At each of a cabinet's six legs two rails, 60 mm high, meet at a right angle and need bracing from inside, 12,000 times a year. Take as datum the point where the rails' inner faces would cross: the leg's corner juts 12 mm along each face from there, and each rail has a pilot hole at mid-height, 48 mm along, that takes 18 mm of a 4 mm screw. Dragging the loaded cabinet puts about 120 N sideways on each leg's foot, 116 mm below the rails' mid-height.

A brace across the corner has to touch both rails and miss the leg. This one is a bar 24 mm thick and 100 mm long with both ends mitred at 45 degrees, so each end lies flat on a rail for 34 mm. Its short side passes 26 mm from the datum, and the leg's corner reaches 12 × √2 = 17 mm, so 9 mm stays free.

It is 40 mm high, which keeps it 10 mm inside the rails' edges and out of sight. If one glued end took the leg's whole moment, 120 × 116 = 13,900 N·mm, it would see 13,900/(34 × 40²/6) = 1.5 MPa, which is little for glued ash.

Screws 4 × 30 mm clamp the glue. They enter square to each rail through 11 mm counterbores that leave 12 mm of wood under the head, so 18 mm reaches the rail. Ash offcuts suit it: two saw cuts and a boring jig, with no left or right hand.

The model, in FreeCAD:

```python
"""Corner block."""

import math
import FreeCAD as App
import Part
from FreeCAD import Vector

SHORT_D = 4
SHORT_LENGTH = 30
SCREW_PLAY = 0.25
COUNTERBORE = 11
APRON_T = 24
BLOCK_H = 40
BLOCK_L = 100
BLOCK_SCREW = 48
BLOCK_GRIP = 12


def countersink(radius, sink_radius, length, angle, rise):
    """Cutter for the right-hand screw, its rim raised by rise above the grip."""
    cone = (sink_radius - radius) / math.tan(math.radians(angle / 2))
    c = math.sqrt(0.5)
    axis = Vector(-c, c, 0)
    rim = Vector(c, c, 0) * BLOCK_SCREW + axis * (BLOCK_GRIP + rise)
    shank = Part.makeCylinder(radius, length - cone, rim - axis * length, axis)
    sink = Part.makeCone(radius, sink_radius, cone, rim - axis * cone, axis)
    head = Part.makeCylinder(sink_radius, length, rim, axis)
    return shank.multiFuse([sink, head])


toe, heel = BLOCK_L / 2, BLOCK_L / 2 - APRON_T
outline = Part.makePolygon(
    [
        Vector(-heel, heel, -BLOCK_H / 2),
        Vector(heel, heel, -BLOCK_H / 2),
        Vector(toe, toe, -BLOCK_H / 2),
        Vector(-toe, toe, -BLOCK_H / 2),
        Vector(-heel, heel, -BLOCK_H / 2),
    ]
)
block = Part.Face(outline).extrude(Vector(0, 0, BLOCK_H))

# The countersink lies in the point of a drilled counterbore.
screw_hole = countersink(
    SHORT_D / 2 + SCREW_PLAY, SHORT_D + SCREW_PLAY, SHORT_LENGTH, 90, SCREW_PLAY
)
counterbore = countersink(SHORT_D / 2, COUNTERBORE / 2, SHORT_LENGTH, 118, 0.9)
for cutter in (screw_hole, counterbore):
    block = block.cut(cutter).cut(cutter.mirror(Vector(0, 0, 0), Vector(1, 0, 0)))

result = block
Part.show(result)
```
